- Compound gear for a floor robot: one design for two wheel drives and one brush drive, 300,000 a year.
- Turns on a fixed 2 mm steel pin, greased.
- **Wheel drive**, heights from the lower thrust face; upper face at 10.2 mm:
  - driven by a 12-tooth pinion, module 0.6, shift +0.3, 18 mm away, from −0.3 to 4.5 mm;
  - drives a 45-tooth gear, module 0.8, shift −0.3, 22.8 mm away, teeth from 4.7 to 9.7 mm;
  - a 15 mm bearing boss stands on that gear's axis, up to 4.2 mm.
- **Brush drive**, same modules and shifts, room 10.5 mm long: driven by 16 teeth at 19.2 mm, drives 31 teeth at 17.2 mm.
- All mating gears are acetal, with 20° pressure angle.
- Peak torque: 0.16 N m in the wheel drive, at up to 330 rpm; 0.06 N m in the brush drive, at 2,840 rpm.

The centre distances settle the teeth. At module 0.6, 18 mm makes 60 teeth in all, so the wheel has 48. At module 0.8, 22.8 mm makes 57, so the pinion has 12. The brush drive's distances give the same numbers, which is why one gear serves both.

Twelve teeth would be undercut without a shift of about 0.30, so the pinion has +0.3. The wheel has −0.3 to match its driver.

The pinion carries the load: 0.16 N m / 4.8 mm = 33 N. Over 5 mm of mesh, with a form factor of 0.3, that is 33/(5 × 0.8 × 0.3) = 28 MPa. PA6 carries this as a short peak, and as a different plastic from its acetal mates it wears better against them. But the form factor counts on rounded tooth roots: sharp corners would raise the stress well above 28 MPa, and PA6 teeth start to crack there. So the roots have radii of a quarter of the module, 0.2 mm on the pinion and 0.15 mm on the wheel, which just fit in the clearance under the mates' tips.

The wheel is 4 mm wide and the whole gear 9.8 mm long, which leaves end play in both drives. A 2 mm recess leaves a 2 mm web, so the injection-moulded rim shrinks evenly. The bore is 2.15 mm, for free running.

The model, in build123d:

```python
"""Second gear."""

import math
from build123d import *

SIDES = (1, -1)  # the two flanks of a tooth
DRAFT = 0.6
WHEEL_STAGES = [(0.5, 12, 48), (0.6, 12, 48), (0.8, 12, 45)]  # module, pinion, wheel
SHIFT, BACKLASH = 0.3, 0.14
GEAR_PIN_D = 2


def polar(r, angle, centre=(0, 0)):
    return centre[0] + r * math.cos(math.radians(angle)), centre[1] + r * math.sin(math.radians(angle))


def discs(d, *centres):
    with BuildSketch() as outline:
        with Locations(*(centres or [(0, 0)])):
            Circle(d / 2)
    return outline.sketch


def teeth(module, count, shift, turn=0):
    """Involute spur teeth with rounded roots, 20 degrees pressure angle; one tooth points along `turn`."""
    pressure, pitch = math.radians(20), module * count / 2
    base, root, tip = pitch * math.cos(pressure), pitch + module * (shift - 1.25), pitch + module * (shift + 1)
    involute = lambda a: math.tan(a) - a
    thick = module * (math.pi / 2 + 2 * shift * math.tan(pressure)) - BACKLASH / 2
    half = lambda r: math.degrees(thick / 2 / pitch + involute(pressure) - involute(math.acos(min(base / r, 1))))
    round_r, step = module / 4, 360 / count  # the roots' radius just fits in the clearance under the mate's tip
    foot, middle = root + round_r, step / 2  # where a flank runs into its root, and the middle of the gap beside the tooth
    low, gap = max(base, foot), middle - half(foot)
    rounding = lambda s, a: polar(round_r, middle + s * a, polar(round_r, middle + s * (gap - 90), polar(foot, middle + s * gap)))
    with BuildSketch() as outline:
        with BuildLine() as tooth:
            for s in SIDES:
                ThreePointArc(*(polar(r, s * half(r)) for r in (low, (low + tip) / 2, tip)))
                if foot < base:
                    Line(polar(foot, s * half(foot)), polar(base, s * half(base)))
                ThreePointArc(*(rounding(s, a) for a in (gap + 90, gap / 2 + 135, 180)))
            Line(polar(tip, -half(tip)), polar(tip, half(tip)))
            Line(rounding(1, 180), rounding(-1, 180))
        make_face([edge.rotate(Axis.Z, turn + k * step) for k in range(count) for edge in tooth.edges()])
    return outline.sketch


def drawn(outline, z0, z1, draft=DRAFT, at=Plane.XY):
    """The outline at z0, extruded to z1 and narrowing by its draft; z runs square to the plane `at`."""
    solids = []
    for face in outline.faces():
        face, way = face if face.normal_at().Z > 0 else -face, (0, 0, abs(z1 - z0))
        solid = Solid.extrude_taper(face, way, draft) if draft else Solid.extrude(face, way)
        solids.append((solid if z1 > z0 else solid.mirror(Plane.XY)).moved(at.location * Pos(0, 0, z0)))
    return Part(solids)


def pad(outline, z0, z1, draft=DRAFT, at=Plane.XY):
    add(drawn(outline, z0, z1, draft, at))


def pocket(outline, z0, z1, draft=DRAFT, at=Plane.XY):
    add(drawn(outline, z0, z1, draft, at), mode=Mode.SUBTRACT)


def holes(d, centres, z0, z1, at=Plane.XY):
    pocket(discs(d, *centres), z0, z1, 0, at)


def cluster(stage, following, width, length):
    """The wheel of one stage with the pinion of the next."""
    module, _, count = stage
    with BuildPart() as gear:
        pad(teeth(module, count, -SHIFT, 180 / count), 0, width, 0)
        pocket(discs(module * (count - 9)) - discs(6.4), 0, width - 2, 0)
        pad(teeth(following[0], following[1], SHIFT), width, length, 0)
        holes(GEAR_PIN_D + 0.15, [(0, 0)], 0, length)
    return gear.part


result = cluster(*WHEEL_STAGES[1:], 4, 9.8)
```
